We need the part of a cabinet door handle that the hand takes hold of. The handle hangs straight down when locked and turns 90° to unlock. Then the same grip pulls the door open.

Measure from the spindle's axis and the door's face. The handle's head is 36 mm wide, stands 9 to 34 mm off the door and ends 25 mm below the axis. In that lower end it has a pocket 20.2 mm wide, 8.2 mm thick and 12.5 mm deep, centred 27 mm off the door. The grip may reach 170 mm below the axis. Fingers must fit between it and the door.

Allow 100 N sideways at the tip for turning, and 30 N outward for opening. It is used indoors at up to 40 °C. We build 100 cabinets a year with one handle each.

The hand needs room behind the grip, and the head offers only a small pocket to hold it. I make the grip a bow. It leaves the head 20 mm off the door, rises to 27 mm where the fingers go, and comes back to about 10 mm near its tip. It is 11 mm thick at the fingers and 22 mm near the end, so a pulling hand doesn't slide off.

A tenon of 20 x 8 mm, 12 mm long, fills the pocket with 0.1 mm of play a side for glue. Its root is the weak section. With 100 N at the tip, 138 mm away, it sees 100 x 138 / (8 x 20² / 6) = 26 MPa. PA12 bears about 45.

At 100 a year a mould for this curved shape wouldn't pay, so it is laser sintered in PA12 and dyed dark grey.

CAD program (build123d, mm):

```python
"""Handle grip. A bow that stands off the door and comes back to it at its tip."""

from build123d import *

HEAD_H = 50
GRIP_ROWS = [(-25, 33, 20, 34), (-45, 31.5, 25, 37), (-70, 31.5, 27, 38), (-100, 33.5, 26, 38), (-128, 35, 20, 37), (-148, 33, 12, 34), (-158, 27, 10, 31), (-163, 18, 13, 27)]
GRIP_TENON = (20, 12, 8)


def about(half, middle=0):
    return middle - half, middle + half


def block(x, y, z, mode=Mode.ADD):
    """A box between the given limits."""
    with Locations((min(x), min(y), min(z))):
        Box(abs(x[1] - x[0]), abs(y[1] - y[0]), abs(z[1] - z[0]), align=Align.MIN, mode=mode)


GRIP_SEAT = sum(GRIP_ROWS[0][2:]) / 2

with BuildPart() as p:
    for y, width, near, far in GRIP_ROWS:
        with BuildSketch(Plane.XZ.offset(-y)), Locations((0, (near + far) / 2)):
            RectangleRounded(width, far - near, 4.5)
    loft()
    block(about(GRIP_TENON[0] / 2), (-HEAD_H / 2, GRIP_TENON[1] - HEAD_H / 2), about(GRIP_TENON[2] / 2, GRIP_SEAT))

result = p.part
```
